Staff turn a stud at the front of a surgical cart by hand, in gloves, and need a knob on its end. The stud ends in a flat shoulder 20 mm in diameter, from which an M6 thread stands out 9 mm; its first 2 mm are a plain relief. The knob sits against that shoulder. It is wiped with disinfectant many times a day, so it should have no pockets in front. 600 are needed a year.

Gloves slip on a round knob, so this one has three lobes that the fingers push against. Their tips stand 39 mm from the axis, which gives a long lever. Each tip is 10 mm wide with 2 mm corners, and the valleys between them are rounded with 8 mm, wide enough to wipe.

It is milled from 16 mm aluminium plate in two set-ups. At 600 a year that needs no mould or die, and the metal takes the thread without an insert. Chlorine or alkaline disinfectants stain and pit bare aluminium, so the knob is powder-coated after milling, with its thread plugged and the seat for the shoulder masked. The mask is 19 mm across, like the shoulder's flat inside its 0.5 mm bevel; at 20 mm it would leave a bare ring for the disinfectant to reach. Anodising won't do, because alkaline disinfectants dissolve it.

The M6 thread is 10 mm deep from the back, so the 9 mm stud end can't bottom before the knob meets the shoulder. The drilled end leaves 1.5 mm of metal, and the front stays closed. A 1.5 mm chamfer runs round the front edge for the hand. Gloved fingertips reach the back edge round the lobes, and a sharp one could cut the gloves, so it has a 0.5 mm chamfer.

The stud screws into the cart by a right-hand M8 thread. If only friction held the knob on the M6 end, it could come off when staff undo the stud. So it is fitted with high-strength threadlocker, of a grade that cures on the stud's stainless steel, and tightened against the shoulder. From then on the knob and its stud are replaced as one.

CAD program (CadQuery, mm):

```python
"""Knob."""

import math
import cadquery as cq

KNOB = (78, 16)


def polar(radius, angle):
    return radius * math.cos(math.radians(angle)), radius * math.sin(math.radians(angle))


def star(across, tip, root, corner, high):
    """Three lobes."""
    lobe = [(across / 2, -tip / 2), (across / 2, tip / 2), polar(root, 60)]
    points = [polar(math.hypot(a, b), math.degrees(math.atan2(b, a)) + turn) for turn in (0, 120, 240) for a, b in lobe]
    middle = (root + across / 2) / 2
    return (
        cq.Workplane("XY")
        .polyline(points).close()
        .extrude(high)
        .edges("|Z").filter(lambda e: math.hypot(e.Center().x, e.Center().y) > middle)
        .fillet(corner)
        .edges("|Z").filter(lambda e: math.hypot(e.Center().x, e.Center().y) < middle)
        .fillet(8)
    )


def tap(size, pitch, depth):
    """A blind tapped hole up from the origin, drilled three pitches deeper."""
    core, deep = size - pitch, depth + 3 * pitch
    return (
        cq.Workplane("XZ")
        .polyline([(0, 0), (size / 2, 0), (size / 2, depth), (core / 2, depth), (core / 2, deep), (0, deep + 0.3 * core)])
        .close()
        .revolve(360, (0, 0), (0, 1))
    )


across, high = KNOB
knob = star(across, 10, 15, 2, high)
knob = knob.faces(">Z").edges().chamfer(1.5)
knob = knob.faces("<Z").edges().chamfer(0.5)  # gloved fingertips reach round to the back
knob = knob.cut(tap(6, 1, 10))  # plugged, and masked 19 mm across, while the knob is powder-coated

result = knob
```
